The pickup coil of a track vehicle sits on the middle leg of an E-shaped ferrite core, between two power cables that pass as the vehicle travels. A cap has to keep cables and fingers off the winding.

Measured from the core's web, on the middle leg's centre:
- Coil: 145 × 27 mm outside, 40 mm long, standing on the web. The leg inside it ends at 44 mm.
- The core's outer legs end at 46 mm, and nothing may stand out past them. The core is 154 mm long.
- The cables' middles pass 26 mm above and below the centre.
- Two leads, side by side 7.6 mm wide, leave through one end, 16 mm from the web.
- The coil carries 9 kHz at an estimated 165 V and gives off about 4 W.
- The cap closes against the web and stays on for life.
- Each vehicle has one on its left and one on its right; 600 a year in all, preferably of one kind.

The cap must not conduct: a metal one would be heated by the 9 kHz field. ABS insulates the winding, and 4 W over this surface doesn't trouble it.

It is a plain box, 154 × 34 mm at the rim and 45.7 mm deep, with 2 mm walls. Its end is thinner, 1.4 mm, and lies from 44.3 to 45.7 mm: 0.3 mm clear of the leg at 44 mm, and 0.3 mm short of the core's outer legs. An end of 2 mm leaves no play at either: a cap moulded 0.2 mm too shallow then rides on the leg and doesn't close against the web, and 0.1 mm of glue already lifts it past the outer legs. Its sides stay 9 mm from the cables' middles. The outer edges are rounded by 2.6 mm, so that a swaying cable finds no sharp corner.

Moulding suits this deep, thin shape, which would be wasteful to mill. The walls have about one degree of draft, so the cap leaves the mould without marks. The gate is at the rim, where its trace is hidden against the ferrite, and there the cap is glued.

The leads leave through a slot 9 mm wide, open to the rim, which the mould forms without a slide. It lies on the centre line, so the same cap fits both sides.

With a closed hole, the cap can't be lowered over the leads. Each is 3.8 mm thick, and between the winding's end and the wall there are only 2.5 mm, so they can't run up inside to the hole while the cap comes down. The slot passes over them. A tongue of 2 mm ABS sheet, 8.8 × 14 mm, is then glued in between leads and web, to keep fingers out.

The model, in CadQuery:

```python
"""Coil cap."""

import cadquery as cq

CORE_HALF = 77
CORE_Y = (56, 116)
CORE_LEG = 14
COIL_LEAD = 16
LEAD_SLOT = 9
END_PLAY = 0.3  # of the cap's end, to the middle leg and to the outer legs' ends


def coil_cap_form(high, inset=0):
    """The outside of the cap, or a wall's thickness further in, with a degree of draft."""
    outline = (
        cq.Sketch()
        .rect(2 * (CORE_HALF - inset), CORE_LEG + 20 - 2 * inset)
        .vertices()
        .fillet(5 - inset)
        .reset()
    )
    return (
        cq.Workplane("XY")
        .placeSketch(outline)
        .extrude(high, taper=1.05)
        .faces(">Z")
        .edges()
        .fillet(2.6 - inset)
    )


def make_coil_cap():
    legs = CORE_Y[1] - CORE_Y[0] - CORE_LEG  # the outer ones; the middle one is 2 shorter
    # Open to the rim, so that the cap comes down over the leads; a glued tongue shuts it below them
    lead_slot = cq.Workplane("YZ").slot2D(2 * COIL_LEAD + LEAD_SLOT, LEAD_SLOT, 90).extrude(-2 * CORE_HALF)
    return coil_cap_form(legs - END_PLAY).cut(coil_cap_form(legs - 2 + END_PLAY, 2)).cut(lead_slot)


result = make_coil_cap()
```
